Each finger of a robot's hand starts from a small block that joins it to the palm. Datum: the knuckle pin's axis, along y; z toward the wrist, palm side −x; mm.

- Finger: section 13 × 14; its blade, 4.4 wide, turns on a 2 mm knurled pin at z 0. Beside the blade, two crossed cords need fixed drums of 4 mm cord radius.
- Palm: end face at z 13; a 2 mm pin along x at z 18, in a pocket from x −10.7 to −4.7. The pocket is 7 wide for the two inner fingers and 10 for the outer two.
- Outer fingers spread by at least 10 degrees about that pin; inner ones stay straight.
- Two bending cords pass at x ±3.5. In the index finger a second pair, in PTFE liners, passes with them; in every finger the fingertip sensor's lead, 0.6 thick, passes at x −3.5. Two spreading cords come at x 2.5, y ±4.6, and end here; in the index finger two more, which lead to the little finger, end in the same places.
- Cord: 0.5 thick, 84 N at most.
- 80 a year, all alike.

Fork, drums and cord ways cross inside a block the size of a fingertip. Sintered PA12 makes them in one piece.

The fork's slot is 7.5 wide. Round bosses of 7.5 diameter stand in from both cheeks and leave 4.9 for the blade. They are the fixed drums: with the cord on them the radius is 4. The crossed cords are knotted in a 1.2 mm hole above. The pin's hole is 1.95, so the knurled pin holds in the cheeks.

A tab, 5.6 thick and 6.6 wide, reaches into the palm and turns on the palm's pin in a 2.3 mm hole. In a 7 mm pocket its bare sides have 0.2 mm each. That alone doesn't keep the inner fingers straight: the pocket's mouth is only 5 mm from the pin, so they rock by at least 2.3 degrees either way, about 4 mm at a fingertip 100 mm away. So a pad 0.5 mm high stands on each side of the tab, from the pocket's mouth up to the pin's height, and makes it 7.6 wide there. For an inner finger both pads are filed down evenly, by about 0.3 mm each, until the tab can just be pushed into its pocket by hand and doesn't rock. The 0.6 mm to spare lets tab and pocket each come out 0.3 mm off and still fit closely. In a 10 mm pocket the same part can spread with its pads unfiled: they touch the pocket's sides only beyond 15 degrees. Its shoulder ends at z 11.5, and its corner meets the palm at about 11 degrees.

The bending cords run through 2.6 mm holes. Beside a cord and the sensor's lead, that leaves 1.5 mm for the index finger's liner. Each spreading cord goes down one 1.5 mm hole, out through the side, and is tied round the corner between.

The part in build123d (millimetres):

```python
"""Finger root. Carries a finger's first joint; its tab lies in the palm's bar and turns there to spread the finger."""

from build123d import *

def grid(xs, ys):
    return [(x, y) for x in xs for y in ys]


def both(v):
    return (v, -v)


PRINT_PLAY = 0.3
CORD_D = 0.5
KNUCKLE_Z = -106
SPREAD_Z = -88
ROOT_TAB, SPREAD_CORDS = (-10.5, -4.9), (2.5, 4.6, 8.6)  # the faces of a finger root's tab, and the eyes of its spreading cords
FINGER_R = 6.5
FINGER_W = 14
TONGUE_W = 7
FINGER_PIN = 2
CORD_R = 3.5
DRUM_R, SHARES = 5, (0.8, 0.625)  # the drum in each tongue; the drums in the forks at knuckle and middle joint, as shares of it
BLADE_W = 4.4
PALM_END = -93
X = Vector(1, 0, 0)
Y = Vector(0, 1, 0)
Z = Vector(0, 0, 1)
CUT, KEEP = Mode.SUBTRACT, Mode.INTERSECT
SIDES = (1, -1)


def slab(xs, ys, zs, mode=Mode.ADD):
    """A block between those coordinates."""
    low, high = [min(v) for v in (xs, ys, zs)], [max(v) for v in (xs, ys, zs)]
    add(Solid.make_box(*(b - a for a, b in zip(low, high)), Plane(origin=low)), mode=mode)


def peg(at, way, d, length, mode=Mode.ADD):
    add(Solid.make_cylinder(d / 2, length, Plane(origin=at, z_dir=way)), mode=mode)


def bores(holes, d, depth):
    """Holes given as (mouth, way in)."""
    add([Solid.make_cylinder(d / 2, depth, Plane(origin=at, z_dir=way)) for at, way in holes], mode=CUT)


def down(points, z, way=-1):
    return [(Vector(x, y, z), Z * way) for x, y in points]


def fronts(points, y, sides=SIDES):
    """Holes at (x, z) into the faces at +y and -y."""
    return [(Vector(x, s * y, z), Y * -s) for s in sides for x, z in points]


def finger_blank(length):
    """A finger's section along -z with a round end on the joint's axis, y."""
    with BuildPart() as blank:
        with BuildSketch(Plane.XY.offset(FINGER_R + 1)):
            RectangleRounded(2 * FINGER_R, FINGER_W, 3.2)
        extrude(amount=-length - 2 * FINGER_R - 2)
        with BuildSketch(Plane.XZ):
            SlotCenterPoint((0, -length / 2), (0, 0), 2 * FINGER_R)
        extrude(amount=10, both=True, mode=KEEP)
    return blank.part


def finger_fork(z, share=0, way=Y):
    """Its cheeks carry the fixed drums from which crossed cords turn the next joint but one."""
    at, r = Vector(0, 0, z), DRUM_R * (share or SHARES[1])
    slab(*(both(10), both(TONGUE_W / 2 + 0.25))[::1 if way == Y else -1], (z + FINGER_R + 0.4, z - 10), CUT)
    for s in SIDES:
        peg(at + way * s * (BLADE_W / 2 + 0.25), way * s, 2 * r - CORD_D, (TONGUE_W - BLADE_W) / 2 + 0.5)
    if share:
        peg(at + Z * (r + 0.5) - way * 10, way, 1.2, 20, CUT)
    peg(at - way * 10, way, FINGER_PIN - 0.05, 20, CUT)


rise, top = SPREAD_Z - KNUCKLE_Z, PALM_END - KNUCKLE_Z - 1.5
with BuildPart() as root:
    add(finger_blank(16).moved(Pos(0, 0, 16)))
    finger_fork(0, SHARES[0])
    with BuildSketch(Plane.XY.offset(FINGER_R + 0.4)):  # the bridge over the fork reaches under the tab
        with Locations(((ROOT_TAB[0] + FINGER_R) / 2, 0)):
            RectangleRounded(FINGER_R - ROOT_TAB[0], FINGER_W, 3.2)
    extrude(amount=rise)
    slab(both(12), both(10), (top, 30), CUT)
    with BuildSketch(Plane.YZ.offset(ROOT_TAB[0])):
        SlotCenterPoint((0, (top + rise) / 2), (0, rise), 6.6)
    extrude(amount=ROOT_TAB[1] - ROOT_TAB[0])
    slab(ROOT_TAB, both(3.8), (PALM_END - KNUCKLE_Z, rise))  # pads on the tab's sides, which are filed to fit the inner fingers' narrow pockets
    bores(down([(x, 0) for x in both(CORD_R)], rise), 2.6, rise - 5)
    bores(down(grid([SPREAD_CORDS[0]], both(SPREAD_CORDS[1])), rise), 1.5, rise - SPREAD_CORDS[2] + 0.75)  # the spreading cords go down here, come out at the sides,
    bores(fronts([SPREAD_CORDS[::2]], FINGER_W / 2), 1.5, FINGER_W / 2 - SPREAD_CORDS[1])  # and are tied round the corner between the two holes
    peg((-12, 0, rise), X, FINGER_PIN + PRINT_PLAY, 12, CUT)

result = root.part
```
